A slide rule's cursor needs a clear window with a hairline on each face, so 100,000 a year. Origin at the cursor's centre, on the rule's mid-plane.

- Rule: 31 mm wide, metal face at z = 1.25, plus 0.035 mm of paint and lacquer. Ticks on one face reach y = -15.0.
- The window lies on two bars at z = 2.0. One covers y = 15.8 to 21.5, the other -15.5 to -21.5. Their common outline is 29 mm long at y = ±15.5 and narrows to 26.5 mm at ±21.5, with 1.5 mm corners.
- M2 screws with 4 mm heads go into the bars at (0, 18.7) and (±8.75, -18.7), pulling 100 N each. The hairline must be squared before they are tightened.

An eye 20° off square may misread by 0.1 mm at most. A thumb pressing on the window mustn't bring the reading face onto the scales, and the cursor must still run freely.

Parallax decides the shape. A flat plate on the bars would stand 0.75 mm off the metal, so a pad 0.51 mm thick reaches down between the bars and puts the hairline 0.24 mm from it. Over the paint that is 0.205 mm, and 20° of tilt reads 0.075 mm off with the cursor centred. If the cursor is lifted until the other window's runners touch, the hairline stands 0.26 mm off the paint and reads 0.095 mm off. With a pad of 0.45 mm and the same runners it would then read 0.14 mm off, which is over the limit by 0.04 mm. The thicker pad leaves the runners 0.055 mm clear of the paint on each face, so the cursor's free run has to be tried on the thickest rules. The lifted reading has to be checked on the thinnest, as 0.015 mm less thickness brings it to the limit.

Along the pad's upper and lower edges are runners 0.6 mm wide and 0.15 mm high. They touch first under a thumb, and otherwise clear the paint by 0.055 mm. A firm thumb at mid-window may still bend the reading face down onto the scales; that is to be tested. One of them crosses the last 0.4 mm of the longest ticks, where wear has to be watched.

The window is moulded in acrylic, with a 1.3 mm plate and 3° of draft. The hairline is a groove 0.2 mm wide and 0.1 mm deep in the reading face, wiped full of black paint. The holes are 2.3 mm, so the window can be turned a little on its M2 screws. Under each head 100 N spreads over 8.4 mm², about 12 MPa.

CAD program (CadQuery, mm):

```python
"""Window. Lies on the bars at z = 0; between them a pad brings the hairline close to the scales, and two runners keep it off them."""

import cadquery as cq

WIDTH = 31
THICK = 2.5
TICK_W = 0.2
CURSOR_L, CURSOR_END_L, CURSOR_W, CURSOR_R = 29, 26.5, 43, 1.5
WINDOW_T, BAR_T, HAIRLINE_W = 1.3, 4, TICK_W
RUNNER_W, RUNNER_H = 0.6, 0.15
WINDOW_CLEAR = 0.24  # from metal to hairline, small enough to read true with the cursor lifted
WINDOW_DRAFT = 3
BAR_CLEAR = 0.3
PAD_T, PAD_W = (BAR_T - THICK) / 2 - WINDOW_CLEAR, WIDTH - 2 * BAR_CLEAR
HAIRLINE_L = PAD_W - 2 * RUNNER_W
WINDOW_HOLE = 2.3  # oversize, to square the hairline
CURSOR_SCREW_Y, CURSOR_SCREW_PITCH = 18.7, 17.5
SPRING_BAR_HOLES = [(0, CURSOR_SCREW_Y)]
GUIDE_BAR_HOLES = [(s * CURSOR_SCREW_PITCH / 2, -CURSOR_SCREW_Y) for s in (-1, 1)]


def cursor_outline():
    half = [(CURSOR_END_L / 2, -CURSOR_W / 2), (CURSOR_L / 2, -WIDTH / 2), (CURSOR_L / 2, WIDTH / 2), (CURSOR_END_L / 2, CURSOR_W / 2)]
    points = half + [(-x, -y) for x, y in half]
    return cq.Sketch().polygon(points + points[:1]).vertices("<Y or >Y").fillet(CURSOR_R).reset()


window = cq.Workplane("XY").placeSketch(cursor_outline()).extrude(WINDOW_T, taper=WINDOW_DRAFT)
pad = cq.Workplane("XY").rect(CURSOR_L, PAD_W).extrude(-PAD_T - RUNNER_H, taper=WINDOW_DRAFT)

# leaves a runner over each outer margin of the rule
recess = cq.Workplane("XY", origin=(0, 0, -PAD_T)).rect(CURSOR_L, HAIRLINE_L).extrude(-BAR_T)

# the hairline lies on the face next to the scales
hairline = (
    cq.Workplane("XZ", origin=(0, 0, -PAD_T))
    .polyline([(-HAIRLINE_W, -HAIRLINE_W / 2), (0, HAIRLINE_W / 2), (HAIRLINE_W, -HAIRLINE_W / 2)])
    .close()
    .extrude(HAIRLINE_L / 2, both=True)
)

result = (
    window.union(pad)
    .cut(recess)
    .cut(hairline)
    .faces(">Z")
    .workplane(origin=(0, 0, 0))
    .pushPoints(SPRING_BAR_HOLES + GUIDE_BAR_HOLES)
    .hole(WINDOW_HOLE)
)
```
